- Job: the fire-side plate of a gear case on a ten-skewer rotisserie. It carries ten turning hubs and both side arms.
- Datum: x from the middle of the row, z up from the hubs' axes, y toward the fire from the case's front face.
- Hubs: brass, 12 mm journals, x = -216 to 216 at 48 mm pitch, 4 rpm, no oil. Their 15.5 mm shoulders stop on this plate's front face, y = 12.8.
- Spacers: M4, ending at y = 12.8, at (±144, ±21) and (-0.5, -27).
- Cover tabs: 10 x 0.8 mm, at x = 0 and ±192, z = -32.6. The middle one sets the row.
- Side arms: inner faces at x = ±251, M4 screws from outside at y = 5.5, z = ±13.
- Trough: 480 mm long inside, rim at z = -33. The plate keeps the frame from sliding off, and stands on a table at z = -43.
- Load: 30 N on any hub, toward the fire.
- Heat: up to 150 K above the cover.
- 20,000 a year.

The plate is 0.8 mm stainless 430, pierced, hemmed and folded in a die. Bare sheet is a poor bearing, so each 12.3 mm hole is drawn into a 1.2 mm collar, which makes the bearing 2 mm long.

Heat decides the slots. At 192 mm from the middle the plate grows 10.4e-6 x 150 x 192 = 0.3 mm against the cover. The middle slot has 0.1 mm of play each way and the outer two have 0.6 mm.

End tabs fold forward to meet the arms. Their tapped collars give 1.8 mm of M4 thread, where flat sheet gives one turn.

The lower edge is 469 mm long, so it drops into the trough with 5.5 mm to spare at each end. Hems toward the fire stiffen both long edges and leave no raw edge there.

The end hubs are the weak spot. I estimate that a hard tug moves one by up to 1.5 mm, which must be tested.

CAD program (FreeCAD, mm):

```python
"""Gear wall."""

import math

import FreeCAD as App
import Part
from FreeCAD import Vector

T, R = 0.8, 1.2  # thickness, inside radius
BEND = R + T
AXIS = 43  # sockets above the floor
THREAD, CLEAR_HOLE = 4, 4.5  # M4 pan screws throughout
COLLAR_H = 1  # tapped collars, drawn from the end tabs, take the side arms' screws
CORNER_R = 2
HEM_R, HEM_L = 0.8, 4.5
HEM_BEND = HEM_R + T
FOOT_L = 469  # the lower edge drops inside the trough's rim
COVER_H = 66
COUNT, PITCH = 10, 48
SOCKET_X = [(i - (COUNT - 1) / 2) * PITCH for i in range(COUNT)]
DRIVEN = 5  # the motor turns the sixth hub
BEARING_D, BEARING_H = 12.3, 1.2  # the wall's holes are drawn into smooth collars
SPACER_L = 12
FACE_SCREWS = [(x, z) for x in (-3 * PITCH, 3 * PITCH) for z in (-21, 21)]
WALL_Y = T + SPACER_L
KEY_W = 10
KEY_Z = (T - COVER_H) / 2
KEY_SLOT = 1.2
KEYS = [(-4 * PITCH, 0.6), (0, 0.1), (4 * PITCH, 0.6)]  # place and play along the row: the wall grows from the middle one
WALL_TOP, WALL_CORNER_R = 39.5, 3  # the round corners end under the hem
TAB_X, TAB_H, TAB_END = 251, 52, 1.2  # the wall's end tabs
SIDE_SCREW_Y, SCREW_Z = 5.5, (-13, 13)
SIDE_H = 64
SHAFT_OFFSET = 16
MOTOR_X = SOCKET_X[DRIVEN] - SHAFT_OFFSET
POST_HOLE = (8.5, 27)
POSTS = [(MOTOR_X + s * POST_HOLE[0], s * POST_HOLE[1]) for s in (-1, 1)]
SPACERS = FACE_SCREWS + POSTS[:1]  # the fifth spacer, placed from the motor's mounting, ties the middle of the case
BACK = Vector(0, 1, 0)
LEFT = Vector(-1, 0, 0)
RIGHT = Vector(1, 0, 0)
UP = Vector(0, 0, 1)
ENDS = ((-1, LEFT), (1, RIGHT))


def round_edges(body, way, radius, y=None):
    """Fillet the straight edges that run along way, only those at y if it is given."""
    edges = []
    for edge in body.Edges:
        span = edge.Vertexes[-1].Point - edge.Vertexes[0].Point
        if abs(span.dot(way)) > edge.Length - 1e-6 and (y is None or abs(edge.CenterOfMass.y - y) < 1e-6):
            edges.append(edge)
    return body.makeFillet(radius, edges)


def hem(edge, half):
    """Open hem on the wall: it ends at the height edge and reaches half its length to each side."""
    up = math.copysign(1, edge)
    y, z, tip = WALL_Y + HEM_BEND, edge - up * HEM_BEND, edge - up * HEM_L
    outer = [Vector(-half, y - HEM_BEND, z), Vector(-half, y, edge), Vector(-half, y + HEM_BEND, z)]
    inner = [Vector(-half, y + HEM_R, z), Vector(-half, y, edge - up * T), Vector(-half, y - HEM_R, z)]
    outer_tip = Vector(-half, y + HEM_BEND, tip)
    inner_tip = Vector(-half, y + HEM_R, tip)
    profile = [
        Part.Arc(*outer),
        Part.LineSegment(outer[2], outer_tip),
        Part.LineSegment(outer_tip, inner_tip),
        Part.LineSegment(inner_tip, inner[0]),
        Part.Arc(*inner),
        Part.LineSegment(inner[2], outer[0]),
    ]
    wire = Part.Wire([curve.toShape() for curve in profile])
    return Part.Face(wire).extrude(Vector(2 * half, 0, 0))


def collars(body, places, way, d, height, t=T):
    """Holes with collars, drawn from the sheet's face at these places."""
    for place in places:
        body = body.fuse(Part.makeCylinder((d + t) / 2, height, place, way))
        body = body.cut(Part.makeCylinder(d / 2, t + height, place - way * t, way))
    return body


end = TAB_X - BEND

top = WALL_TOP - HEM_BEND
panel = Part.makeBox(2 * end, T, top + SIDE_H / 2, Vector(-end, WALL_Y, -SIDE_H / 2))
panel = round_edges(panel, BACK, WALL_CORNER_R)
foot = Part.makeBox(FOOT_L, T, AXIS - HEM_BEND, Vector(-FOOT_L / 2, WALL_Y, HEM_BEND - AXIS))

depth = WALL_Y + T - TAB_END
inside = Part.makeBox(2 * (TAB_X - T), depth - T, TAB_H, Vector(T - TAB_X, TAB_END, -TAB_H / 2))
inside = round_edges(inside, UP, R, WALL_Y)
tabs = Part.makeBox(2 * TAB_X, depth, TAB_H, Vector(-TAB_X, TAB_END, -TAB_H / 2))
tabs = round_edges(tabs, UP, BEND, WALL_Y + T).cut(inside)
tabs = round_edges(tabs, RIGHT, CORNER_R, TAB_END)

wall = panel.fuse(foot).fuse(tabs)
for edge, half in ((WALL_TOP, end - WALL_CORNER_R), (-AXIS, FOOT_L / 2)):  # hemmed toward the fire
    wall = wall.fuse(hem(edge, half))
wall = wall.removeSplitter()

for x, z in SPACERS:
    wall = wall.cut(Part.makeCylinder(CLEAR_HOLE / 2, T, Vector(x, WALL_Y, z), BACK))
for key_x, play in KEYS:
    width = KEY_W + 2 * play
    slot = Part.makeBox(width, T, KEY_SLOT, Vector(key_x - width / 2, WALL_Y, KEY_Z - KEY_SLOT / 2))
    wall = wall.cut(round_edges(slot, BACK, (KEY_SLOT - T) / 2))

wall = collars(wall, [Vector(socket_x, WALL_Y + T, 0) for socket_x in SOCKET_X], BACK, BEARING_D, BEARING_H)
for s, way in ENDS:
    wall = collars(wall, [Vector(s * (T - TAB_X), SIDE_SCREW_Y, z) for z in SCREW_Z], way, THREAD, COLLAR_H)

result = wall.removeSplitter()
Part.show(result)
```
